Behind the trays of a restaurant robot, this panel closes the bay so that nothing falls out, while light still comes through. It sits in a 2.4 mm space between the outer covers and the bay's liners, and tape holds it to the liners. From the robot's middle (y back, z up), the covers' inner face runs from x ±239 at y 111 round corners of 159 mm radius to y 268 at the back. The covers leave the back open from y 121 on each side and up to a ceiling at z 1,040. Below, other covers end in an edge that falls from z 470 at y 105 to about 445 at the back; between x ±51 a spine reaches z 470. The panel meets knocks from dishes and is wiped with cleaning agents. Yearly: 1,500.

Dishes may knock against it and guests see it, so it is smoked polycarbonate, 2 mm thick, which leaves 0.4 mm for tape and play at the sides.

The curve runs one way only, so the panel can be routed flat and then draped hot over a form. Sprung in cold, the corners of about 156 mm radius would hold a strain of 1 / 156 = 0.64%, or some 15 MPa for good, and cleaning agents crack polycarbonate under such stress. Formed hot, it rests in its shape. Short flats of 2.2 mm lie between the arcs, where the form has them. They push the corners out by 0.3 mm, so that only 0.1 mm is left to the covers there. The liners follow the panel, so the tape must fit into that 0.1 mm too: it has to be a transfer tape of 0.05 mm, as a usual one of 0.2 mm would press the panel against the covers.

It laps 10 mm behind the covers at each side and rises 12 mm above the ceiling's underside, so its edges are hidden. The lower edge slopes with the covers below and stays behind them. In its middle a notch is cut up to z 465, 5 mm below the spine's top, which covers it.

CAD program (build123d, mm):

```python
"""Rear panel."""

from math import asin, atan2, cos, degrees, pi, radians, sqrt, tan
from build123d import *

WALL = 3
WIDTH, LENGTH = 525, 558
PLAN_R, CORNER_R = 500, 170
CEILING_Z = 1040
TOWER_INSET = 8
COVER_SEAM = [(-130, 542), (-45, 522, 150), (105, 470, 150), (300, 440)]  # (y, z) between upper and lower cover
PANE_EDGE = 121
PANE_LAP = 10
PANE_T = 2
PANE_PLAY = 0.4
PANE_FLAT = 2.2
PANE_TOP = CEILING_Z + 12
SPINE_HALF = 56
SPINE_TOP = 470
HATCH_TOP = 434


def runs(corners, inset=0, closed=True):
    """The lines and tangent arcs round corners (u, v, radius), moved inset to their left: (start, end, centre, degrees)."""
    points, turns = [Vector(c[0], c[1]) for c in corners], []
    for k, point in enumerate(points):
        come = (point - points[k - 1]).normalized() if closed or k else (points[1] - point).normalized()
        go = (points[(k + 1) % len(points)] - point).normalized() if closed or k < len(points) - 1 else come
        angle = atan2(come.cross(go).Z, come.dot(go))
        left, hand = Vector(-come.Y, come.X), 1 if angle > 0 else -1
        point += (left + Vector(-go.Y, go.X)) * (inset / (1 + come.dot(go)))
        radius = max(corners[k][2] - hand * inset, 0.4) if len(corners[k]) > 2 else 0
        reach = radius * tan(abs(angle) / 2)
        turns.append((point - come * reach, point + go * reach, point - come * reach + left * hand * radius, degrees(angle)))
    found = []
    for k, (start, end, centre, angle) in enumerate(turns):
        if (end - start).length > 1e-5:
            found.append((start, end, centre, angle))
        if (closed or k < len(turns) - 1) and ((after := turns[(k + 1) % len(turns)][0]) - end).length > 1e-5:
            found.append((end, after, None, 0))
    return found


def edge(run, place=lambda point: point):
    start, end, centre, angle = run
    if centre is None:
        return Edge.make_line(place(start), place(end))
    return Edge.make_three_point_arc(place(start), place(centre + (start - centre).rotate(Axis.Z, angle / 2)), place(end))


def outline(corners, inset=0):
    """The face inside corners (u, v, radius), which run counter-clockwise."""
    return Face(Wire([edge(run) for run in runs(corners, inset)]))


def strip(corners, thickness):
    """The section of a bent sheet, along its middle line through corners (u, v, radius)."""
    left, right = (runs(corners, side * thickness / 2, closed=False) for side in (1, -1))
    return Face(Wire([*map(edge, right), Edge.make_line(right[-1][1], left[-1][1]), *map(edge, left[::-1]), Edge.make_line(left[0][0], right[0][0])]))


def prism(corners, plane, start, end, inset=0):
    """That face on a plane, drawn out along its normal from start to end."""
    return Solid.extrude(plane.offset(start) * outline(corners, inset), plane.z_dir * (end - start))


SIDE = Plane.YZ  # (y, z), drawn out along +x
FRONT = Plane.XZ  # (x, z), drawn out toward the front


def three_arc_plan():
    """Corner points of the base's plan, and the centre of its corner arc."""
    side, end, reach = Vector(WIDTH / 2 - PLAN_R, 0), Vector(0, LENGTH / 2 - PLAN_R), PLAN_R - CORNER_R
    chord = end - side
    centre = (side + end) / 2 + Vector(-chord.Y, chord.X).normalized() * sqrt(reach**2 - chord.length**2 / 4)
    a, b = asin(centre.Y / reach), asin(centre.X / reach)
    tip = centre + Vector(CORNER_R / cos((pi / 2 - a - b) / 2), 0).rotate(Axis.Z, degrees(pi / 2 + a - b) / 2)
    half = [(side.X + PLAN_R / cos(a), 0, PLAN_R), (tip.X, tip.Y, CORNER_R), (0, end.Y + PLAN_R / cos(b), PLAN_R), (-tip.X, tip.Y, CORNER_R)]
    return half + [(-x, -y, r) for x, y, r in half], centre


PLAN, CORNER = three_arc_plan()
PANE_INSET = TOWER_INSET + WALL + PANE_PLAY


def pane_line():
    """The middle of the rear panel in plan: the tower's arcs, with a short flat between each two."""
    inset, corners = PANE_INSET + PANE_T / 2, []  # the flats are the bending form's
    arcs = [run for run in runs(PLAN, inset) if run[2] is not None][:5]
    for k, (start, end, centre, angle) in enumerate(arcs):
        radius = (start - centre).length
        if k in (0, 4):  # only the ends of the side arcs belong to it
            tip = Vector(centre.X + (1, -1)[k > 0] * sqrt(radius**2 - (PANE_EDGE - PANE_LAP) ** 2), PANE_EDGE - PANE_LAP)
            start, end = (tip, end) if k == 0 else (start, tip)
            angle = (start - centre).get_angle(end - centre)
        apex = centre + (start - centre).rotate(Axis.Z, angle / 2) / cos(radians(angle / 2))
        corners += [(start.X, start.Y)] * (k == 0) + [(apex.X, apex.Y, radius - PANE_FLAT / 2 / tan(radians(angle / 2)))] + [(end.X, end.Y)] * (k == 4)
    return corners


PANE_NOTCH = [(-SPINE_HALF - 15, 420), (SPINE_HALF + 15, 420), (SPINE_HALF - 7, SPINE_TOP - 5, 6), (7 - SPINE_HALF, SPINE_TOP - 5, 6)]


def pane_foot(y):
    """The height of the panel's lower edge, which laps behind the lower covers."""
    (y0, z0, _), (y1, z1) = COVER_SEAM[2:]
    return z0 - 7 + (z1 - z0) * (y - y0) / (y1 - y0)


with BuildPart() as pane:
    with BuildSketch(Plane.XY.offset(HATCH_TOP - 10)):
        add(strip(pane_line(), PANE_T))
    extrude(amount=PANE_TOP - HATCH_TOP + 10)
    add(prism([(100, 400), (300, 400), (300, pane_foot(300)), (100, pane_foot(100))], SIDE, -300, 300), mode=Mode.SUBTRACT)
    add(prism(PANE_NOTCH, FRONT, -300, -200), mode=Mode.SUBTRACT)

result = pane.part
```
